This gear sits on a gearmotor's shaft and turns a welding torch round its seam at up to 8.3 rpm, driving a steel gear of 44 teeth, module 2, 20 degrees, at 66 mm centres.

Heights are from the lower end of the shaft, which points down. The mating teeth run from 0 to 20 mm. The shaft is 15 mm in diameter and 38 mm long, with a 5 x 5 x 20 mm feather key centred at 13 mm that stands 2 mm proud. The motor's deck begins at 26 mm and has a 50 mm hole round the shaft. The motor is lowered through it with your part already fitted. Torque is 10 N m, 13 at a stall. The part must not creep down the shaft. The teeth are greased. We need 60 a year.

Centres of 66 mm at module 2 make 66 teeth in all, so this gear has 22. Its tip diameter is 48 mm, which passes the deck's 50 mm hole with 1 mm all round.

It is turned from C45, broached for the key and hobbed, then blackened. The teeth are 21 mm long, 1 mm more than the mating face, so the gear may sit up to 1 mm low without losing contact. At a stall the tooth force is 13 / 0.022 = 590 N, and bending about 590 / (20 x 2 x 0.33) = 45 MPa. No hardening is needed.

Above the teeth a 30 mm hub runs up to 33 mm, inside the deck's hole. It holds an M5 set screw, 27 mm up and a quarter turn from the key, which stops the gear from creeping. The keyway is 2.3 mm deep and leaves 0.3 mm over the key.

The model, in FreeCAD:

```python
"""Pinion."""

import math
import FreeCAD as App
import Part
from FreeCAD import Vector

UP = Vector(0, 0, 1)
FRONT = Vector(0, -1, 0)
SIDES = (-1, 1)
EDGE = 0.5  # chamfer at both ends of the bore and the teeth, and at the hub's top


def polar(r, angle, z=0):
    return Vector(r * math.cos(math.radians(angle)), r * math.sin(math.radians(angle)), z)


MODULE = 2
PINION_TEETH = 22
BACKLASH = 0.08
FACE = 20
PINION_HUB = 30
PINION_L = 33
PINION_KEY = (5, 3, 2.3)
MOTOR_SHAFT = 15
PINION_OD = MODULE * (PINION_TEETH + 2)
PINION_OUT = [
    (PINION_OD - 2 * EDGE, 0),
    (PINION_OD, EDGE),
    (PINION_OD, FACE + 1 - EDGE),
    (PINION_OD - 2 * EDGE, FACE + 1),
    (PINION_HUB, FACE + 1),
    (PINION_HUB, PINION_L - EDGE),
    (PINION_HUB - 2 * EDGE, PINION_L),
]
PINION_IN = [
    (MOTOR_SHAFT + 2 * EDGE, 0),
    (MOTOR_SHAFT, EDGE),
    (MOTOR_SHAFT, PINION_L - EDGE),
    (MOTOR_SHAFT + 2 * EDGE, PINION_L),
]


def turn(outside, inside):
    """Revolves a profile of (diameter, z) about z."""
    points = [Vector(d / 2, 0, z) for d, z in outside + inside[::-1]]
    half = Part.Face(Part.makePolygon(points + points[:1]))
    return half.revolve(Vector(0, 0, 0), UP, 360)


def cut_teeth(blank, count, z0, z1):
    """Involute gaps of 20 degrees, with a tooth on +x."""
    pitch = MODULE * count / 2
    base, root, past = pitch * math.cos(math.radians(20)), pitch - 1.25 * MODULE, pitch + 1.1 * MODULE

    def involute(r):
        return math.degrees(math.tan(math.acos(base / r)) - math.acos(base / r))

    def half(r):
        return 90 / count + math.degrees(BACKLASH / 2 / pitch) - involute(pitch) + involute(max(r, base))

    radii = [base + (past - base) * k / 5 for k in range(6)]
    flanks = []
    for s in SIDES:
        line = Part.LineSegment(polar(root, s * half(root), z0), polar(base, s * half(base), z0))
        spline = Part.BSplineCurve()
        spline.interpolate([polar(r, s * half(r), z0) for r in radii])
        flanks.append([line.toShape(), spline.toShape()])
    right, left = flanks
    bottom, top = [
        Part.Arc(polar(r, -half(r), z0), polar(r, 0, z0), polar(r, half(r), z0)).toShape() for r in (root, past)
    ]
    outline = Part.Wire([bottom] + left + [top] + right[::-1])
    gap = Part.Face(outline).extrude(UP * (z1 - z0))
    gaps = [gap.rotated(Vector(0, 0, 0), UP, (180 + 360 * k) / count) for k in range(count)]
    return blank.cut(gaps)


# The seam of the turned faces lies in a tooth gap, so that every tooth tip is whole
pinion = turn(PINION_OUT, PINION_IN).rotated(Vector(0, 0, 0), UP, 180 / PINION_TEETH)
pinion = cut_teeth(pinion, PINION_TEETH, 0, FACE + 1)
keyway = Part.makeBox(MOTOR_SHAFT / 2 + PINION_KEY[2], PINION_KEY[0], PINION_L, Vector(0, -PINION_KEY[0] / 2, 0))
tap = Part.makeCylinder(5 / 2, (PINION_HUB - MOTOR_SHAFT) / 2 + 0.5, Vector(0, PINION_HUB / 2, PINION_L - 6), FRONT)
pinion = pinion.cut([keyway, tap])

result = pinion
Part.show(result)
```
